Two small plates behind a racing boat's transom extend its bottom, one each side. The driver lowers their trailing edges with screws to hold the bow down. Datum: where the bottom plane meets the transom, on the tab's centreline.

- Held against the transom by a bracket foot that begins 4.5 mm up, with two M3 screws 9.5 up and 7 to each side.
- Two M3 adjusting screws press down on the tab 29.8 aft and 17 to each side. They travel 2.5 mm and cannot pull.
- The trailing edge must go at least 3 mm below the bottom, and come back by itself when the screws are backed off.
- When raised, nothing may stand below the bottom.
- Fresh and salt water at up to 84 km/h.
- Quantity: 600 a year.

Since the screws only push, the tab must be its own spring; a hinge would need a return spring and would wear. It is one sheet, laser cut and bent up into a flange.

Pushed down 2.5 mm, a 0.76 mm sheet with about 26 mm free from bend to screws reaches roughly 500 MPa, counting the give of the bend itself. Soft stainless yields near 215 MPa and would stay bent, so the material is spring-hard 301. The trailing edge, 44 mm aft, then goes about 4 mm under the bottom.

Hard sheet cracks in a tight bend, so the inside radius is 3.04 mm, four times the thickness. The tab is 48 mm wide, which puts both adjusting screws well inside its edges. It sits 0.3 mm above the bottom plane, so its front edge cannot catch the flow. The flange stands to 14.5 mm and has two 3.4 mm holes.

CAD program (build123d, mm):

```python
"""Trim tab."""

from build123d import *

CLEAR = {3: 3.4, 4: 4.5}
TAB_W = 48
TAB_L = 44
TAB_T = 0.76
TAB_BEND_R = 3.04
TAB_RISE = 0.3
TAB_FLANGE = 14.5
TAB_SCREWS = (7, 9.5)
TAB_CORNER = 1.5


def place(at, z_dir, x_dir=None):
    return Location(Plane(origin=at, x_dir=x_dir, z_dir=z_dir))


def aft(x, y, z):
    """A place whose own z points aft and whose y points up."""
    return place((x, y, z), (1, 0, 0), (0, 1, 0))


SIDES = (1, -1)

with BuildPart() as tab:
    with BuildSketch(Plane.XZ) as side:
        Polygon((0, TAB_RISE), (TAB_L, TAB_RISE), (TAB_L, TAB_RISE + TAB_T), (TAB_T, TAB_RISE + TAB_T), (TAB_T, TAB_FLANGE), (0, TAB_FLANGE), align=None)
        fillet(side.vertices().sort_by_distance((0, TAB_RISE, 0))[0], TAB_BEND_R + TAB_T)
        fillet(side.vertices().sort_by_distance((TAB_T, TAB_RISE + TAB_T, 0))[0], TAB_BEND_R)
    extrude(amount=TAB_W / 2, both=True)
    fillet(tab.edges().filter_by(Axis.Z).group_by(Axis.X)[-1], TAB_CORNER)
    with Locations(*(aft(0, side * TAB_SCREWS[0], TAB_SCREWS[1]) for side in SIDES)):
        Hole(CLEAR[3] / 2)

result = tab.part
```
